Between the cover glass and the cells of a solar module, something must let the light through, bond the two and keep out water for decades at -40 to 85 °C. The glass measures 1,176 x 1,979 mm. On the cells' sunny side lie round wires 0.3 mm thick, in six columns 184.8 mm apart with nine wires each at 18.2 mm, all centred on the glass and reaching 963.9 mm either way along its length. No wire may touch the glass. The whole module has to stay light enough for two people to lift, and 500,000 are built a year.

A soft film that melts in the laminator can bond both faces and flow round the wires in one step. I take clear EVA film, which the module's parts list enters as LDPE, cut from the roll to the full 1,176 x 1,979 mm, so that it also seals the margin round the cells.

The wires set the thickness. They sink 0.3 mm into the film, so 0.45 mm leaves 0.15 mm between copper and glass. More would only add weight: each further 0.1 mm costs 2.33 m² x 0.1 mm x 0.95 = 0.22 kg.

The sheet goes in flat. Its 54 fine grooves, 0.3 mm wide and deep, are the shape it takes once it has closed round the wires, so no groove has to be cut or aligned beforehand.

CAD program (FreeCAD, mm):

```python
"""Front encapsulant. As laminated: the film has flowed round the wires."""

import FreeCAD as App
import Part
from FreeCAD import Vector

CELL_W = 182
CELL_H = 91
COLUMNS, ROWS = 6, 10  # in each half
GAP, CENTRE_GAP = 2.8, 22.6
PITCH_X, PITCH_Y = CELL_W + GAP, CELL_H + GAP
WIRES = 9
WIRE_D = 0.3
WIRE_PITCH = 18.2
TO_END = 16
LENGTH = 1985
WIDTH = 1182
FRONT_T = 0.45
INSET = 3
PANE = (WIDTH - 2 * INSET, LENGTH - 2 * INSET)
COLUMN_XS = [(i - (COLUMNS - 1) / 2) * PITCH_X for i in range(COLUMNS)]
WIRE_XS = [(i - (WIRES - 1) / 2) * WIRE_PITCH for i in range(WIRES)]
GAP_YS = [(CENTRE_GAP - GAP) / 2 + i * PITCH_Y for i in range(ROWS + 1)]


def wire_tracks():
    end = GAP_YS[-1] + TO_END
    return [
        Part.makeBox(WIRE_D, 2 * end, WIRE_D, Vector(x + dx - WIRE_D / 2, -end, FRONT_T - WIRE_D))
        for x in COLUMN_XS
        for dx in WIRE_XS
    ]


film = Part.makeBox(*PANE, FRONT_T, Vector(-PANE[0] / 2, -PANE[1] / 2, 0))
film = film.cut(Part.makeCompound(wire_tracks()))

result = film
Part.show(result)
```
